The rear arms of our quadcopter are long, and a sideways knock at the motor would swing them. This part ties each motor to the tail of the frame. Left and right are needed, 2,000 a year in all.

Take the M3 screw at the tail as datum, x outboard, y back. The other end goes under one M3 motor screw at (68.1, 20.8). There it sits in a recess in the arm, whose walls run from (62.2, 11.7) to (74.4, 20.8) and on toward (64.8, 27.9), with a corner radius of 3.75. Motor and landing foot clamp on the arm's two faces, 6 mm apart, and on this part with them.

A 100 N knock square to the arm puts about 170 N along the part, in pull or push. It works outdoors in dry weather.

Two jobs meet here: a strut, and a packing piece under a motor screw. The second sets the thickness. It must be 6 mm, as the arm is, or the motor would sit crooked.

The outboard end is an eye of radius 3.7 round a 3.2 hole, with two straight flanks that fit the recess with 0.05 play. The eye's walls of 2.1 carry 170 / (2 x 2.1 x 6) = 7 MPa.

From there the strut widens from about 6.5 to 9 at the tail screw. The line between the screws runs along one edge of the narrow end, 3.4 off its middle, so the pull also bends it. Together that makes about 18 MPa, far below the 120 or so that phenolic laminate bears.

It is routed from sheet in one set-up. Both faces are plain, so the same piece turned over serves the other side.

The model, in CadQuery:

```python
"""Brace. The origin lies midway between the four arm screws; the tail screw, the brief's datum, is at (14, 88)."""

import math
import cadquery as cq

REAR_MOTOR = (90, 110)
ARM_SCREW = (25, 22)  # mirrored both ways
ARM_T = 6
M3_CLEAR = 3.2
MOTOR_CIRCLE = 16  # 16 x 16 motor seat: four M3 on this circle
STANDOFF_X = 14
REAR_STANDOFF_Y = 88
EYE_R = 3.7  # the brace's eye round a motor screw
EYE_SEAT = [(-16.5, 5.05), (-1.95, 0.6), (-1.95, 12.5)]  # its flanks
BRACE_EDGES = [(74, 105.7, 12), (8.6, 92.2, 3.5), (10, 83.2, 3.5)]  # x, y, radius
REAR_HEADING = math.degrees(math.atan2(REAR_MOTOR[1] - ARM_SCREW[1], REAR_MOTOR[0] - ARM_SCREW[0]))
REAR_ARM = cq.Location((*REAR_MOTOR, 0), (0, 0, 1), REAR_HEADING)


def pair(x, y):
    return [(x, y), (-x, y)]


def square(side, y=0):
    return pair(side / 2, y - side / 2) + pair(side / 2, y + side / 2)


def point(place, x, y):
    """Where a point of a placed piece lies in the product."""
    return (place * cq.Location((x, y, 0))).toTuple()[0][:2]


REAR_STANDOFFS = pair(STANDOFF_X, REAR_STANDOFF_Y)
MOTOR_HOLES = square(MOTOR_CIRCLE / math.sqrt(2))

eye = [(*point(REAR_ARM, u, v), r) for (u, v), r in zip(EYE_SEAT, (0.5, EYE_R, EYE_R))]
corners = eye + BRACE_EDGES

brace = cq.Workplane("XY").polyline([c[:2] for c in corners]).close().extrude(ARM_T)
for x, y, radius in corners:
    brace = brace.edges(cq.selectors.NearestToPointSelector((x, y, ARM_T / 2))).fillet(radius)

brace = (
    brace.faces(">Z")
    .workplane(origin=(0, 0, 0))
    .pushPoints([point(REAR_ARM, *MOTOR_HOLES[3]), REAR_STANDOFFS[0]])
    .hole(M3_CLEAR)
)

result = brace
```
